- Guides the sliding suction tube of a picking robot and fixes it to the robot's bracket.
- Datum: the tube's upright axis, and the height of the robot's flange axis.
- Bracket: an upright channel 34 mm wide, its floor 36 mm from the tube's axis. Two M5 bolts cross it 28 mm from that axis, at heights +2 and -31 mm.
- An 8 mm sensor comes through the channel's floor at height -46 mm, to 26 mm from the axis.
- Inside: a glued bush, 39.7 mm across, from -91 to -65 mm, round a 36 mm plunger. Above it slides a 39.2 mm ring with a key 8 mm wide that reaches 23 mm from the axis; the ring's underside starts at -60 mm and rises 50 mm. The key's outer face holds the sensor's magnet, at -46 mm while the ring is down.
- On top, at +19 mm, sits a cap with a 39.7 mm spigot and three 2.2 mm tapping screws on a 44.6 mm circle. It holds the tube's upper bush, whose middle is at +36 mm.
- At full stroke a 41 mm collar meets the lower end at -94 mm.
- Side load: 20 N at the cup, 321 mm below the flange axis. 300 a year.

A round guide, a flat mounting block, a keyway and a sensor pocket meet in this part. Sintered in PA12 they are one piece. Milled, the keyway that stops short inside the bore would be awkward.

The bore is 40 mm and the wall 3 mm. At the bottom it narrows to 37.2 mm over the last 3 mm. That lip carries the bush and takes the collar's knock.

The cup's 20 N presses the lower bush with about 63 N, since it acts 243 mm below that bush and the upper one sits 114 mm above it.

The block is 33.6 mm wide in the 34 mm channel, so the bolts can draw it against one cheek. The keyway is 8.4 mm wide and 3.5 mm deep, from -62.5 mm up to the open top. The sensor's pocket stops 1.5 mm short of it, which keeps dust out and lets a magnet be sensed through the nylon.

The top 9 mm widen to 49 mm, to give the cap's screws some wall.

CAD program (build123d, mm):

```python
"""Guide sleeve."""

import math
from types import SimpleNamespace as Sizes
from build123d import *

CLEARANCE = {2: 2.4, 2.5: 2.9, 3: 3.4, 4: 4.5, 5: 5.5, 6: 6.6, 8: 9, 10: 11}
DRILL_POINT = 140


def polar(r, degrees, about=(0, 0)):
    return about[0] + r * math.cos(math.radians(degrees)), about[1] + r * math.sin(math.radians(degrees))


def circle_of(d, count, start=None, about=(0, 0)):
    """A bolt circle, straddling the axes unless start says otherwise."""
    return [polar(d / 2, (180 / count if start is None else start) + 360 * k / count, about) for k in range(count)]


TOOL_X = 48
BRACKET = Sizes(spigot=4, play=0.03, half=24, deep=28, back=12, channel=34, bolts=[(20, 2), (20, -31)], sensor_z=-46, outline=[(0, 0, 24), (-4, -38, 20), (0, -61, 12), (4, -38, 20)])
SLEEVE = Sizes(d=46, bore=40, low=-94, high=19, cap=49, cap_top=43, bush_low=-91, bush_top=-65, stop=-60, key=8, spring_top=29.5, screws=circle_of(44.6, 3, 0))
TUBE = Sizes(d=30, bore=26, low=-272, high=80, shroud=36, collar=41, band_z=-215, ground=29.94)


def outline(circles, inset=0):
    """A closed wire that runs anticlockwise round circles (u, v, r) and along their tangents; a negative r is a hollow corner."""
    rounds = [(Vector(u, v), r - inset) for u, v, r in circles]
    if len(rounds) == 1:
        return Wire.make_circle(rounds[0][1], Plane(rounds[0][0]))
    normals = [math.atan2((b - a).Y, (b - a).X) - math.acos((ra - rb) / (b - a).length) for (a, ra), (b, rb) in zip(rounds, rounds[1:] + rounds[:1])]
    on = lambda k, t: rounds[k][0] + Vector(math.cos(t), math.sin(t)) * rounds[k][1]
    edges = []
    for k, (_, r) in enumerate(rounds):
        sweep = (normals[k] - normals[k - 1]) % math.tau - (math.tau if r < 0 else 0)
        edges.append(Edge.make_three_point_arc(*(on(k, normals[k - 1] + sweep * t) for t in (0, 0.5, 1))))
        edges.append(Edge.make_line(on(k, normals[k]), on((k + 1) % len(rounds), normals[k])))
    return Wire(edges)


def corners(points):
    """The circles that round an anticlockwise polygon's corners (u, v, r)."""
    circles = []
    for k, (u, v, r) in enumerate(points):
        back, on = ((Vector(*points[j % len(points)][:2]) - Vector(u, v)).normalized() for j in (k - 1, k + 1))
        centre = Vector(u, v) + (back + on).normalized() * (r / math.sin(math.radians(back.get_angle(on)) / 2))
        circles.append((centre.X, centre.Y, math.copysign(r, on.cross(back).Z)))
    return circles


def prism(circles, low, high, plane=Plane.XY, inset=0):
    return Solid.extrude(plane.offset(low) * Face(outline(circles, inset)), plane.z_dir * (high - low))


def broken(points):
    """A polygon's points (r, z), with those that carry a third number chamfered by it."""
    out = []
    for k, p in enumerate(points):
        here = Vector(*p[:2])
        ways = [(Vector(*points[j % len(points)][:2]) - here).normalized() for j in (k - 1, k + 1)]
        out += [tuple(here + way * p[2])[:2] for way in ways] if len(p) > 2 else [tuple(p)]
    return out


def round_body(points, plane=Plane.XY):
    """The section (r, z) turned about the plane's normal."""
    section = Face(Wire.make_polygon([plane.from_local_coords((r, 0, z)) for r, z in broken(points)]))
    return Solid.revolve(section, 360, Axis(plane.origin, plane.z_dir))


def block(x0, x1, y0, y1, z0, z1):
    return Solid.make_box(x1 - x0, y1 - y0, z1 - z0, Plane((x0, y0, z0)))


def at(plane, point):
    return plane.shift_origin(plane.from_local_coords(point))


def cut(*solids):
    add(list(solids), mode=Mode.SUBTRACT)


def cheek_plane(side, y, origin=(0, 0)):
    """Looks at the face y = side * y from outside; u is x."""
    return Plane((origin[0], side * y, origin[1]), x_dir=(1, 0, 0), z_dir=(0, side, 0))


def top(z):
    return Plane.XY.offset(z)


def rear(x, z=0):
    return Plane((x, 0, z), x_dir=(0, -1, 0), z_dir=(-1, 0, 0))


def drill_body(d, depth, plane, point=DRILL_POINT):
    return round_body([(0, -depth - d / 2 / math.tan(math.radians(point / 2))), (d / 2, -depth), (d / 2, 0), (0, 0)], plane)


def holes(plane, points, d, depth):
    """Holes that are printed, laser-cut or come with a bought part."""
    cut(*(drill_body(d, depth, at(plane, p), 180) for p in points))


SLEEVE_SIDE = BRACKET.channel / 2 - 0.4  # its bolts bear on this side, and draw the other against the bracket's cheek

s, b = SLEEVE, BRACKET
with BuildPart() as sleeve:
    add(round_body([(0, s.low), (s.d / 2 + 1, s.low, 0.5), (s.d / 2 + 1, s.low + 3), (s.d / 2, s.low + 6), (s.d / 2, s.high - 11), (s.cap / 2, s.high - 9), (s.cap / 2, s.high), (0, s.high)]))
    add(prism(corners([(b.back - TOOL_X, -61, 2), (-12, -70, 2), (-12, s.high - 1, 2), (b.back - TOOL_X, s.high - 1, 2)]), -b.channel / 2, SLEEVE_SIDE, Plane.XZ))
    cut(round_body([(0, s.low), (TUBE.shroud / 2 + 0.6, s.low), (TUBE.shroud / 2 + 0.6, s.bush_low), (s.bore / 2, s.bush_low), (s.bore / 2, s.high), (0, s.high)]))
    cut(block(-s.bore / 2 - 3.5, 0, -s.key / 2 - 0.2, s.key / 2 + 0.2, (s.bush_top + s.stop) / 2, s.high))
    holes(cheek_plane(-1, b.channel / 2), [(x - TOOL_X, z) for x, z in b.bolts], CLEARANCE[5], b.channel)
    holes(rear(b.back - TOOL_X), [(0, b.sensor_z)], 9, 11)
    holes(top(s.high), s.screws, 1.7, 8)

result = sleeve.part
```
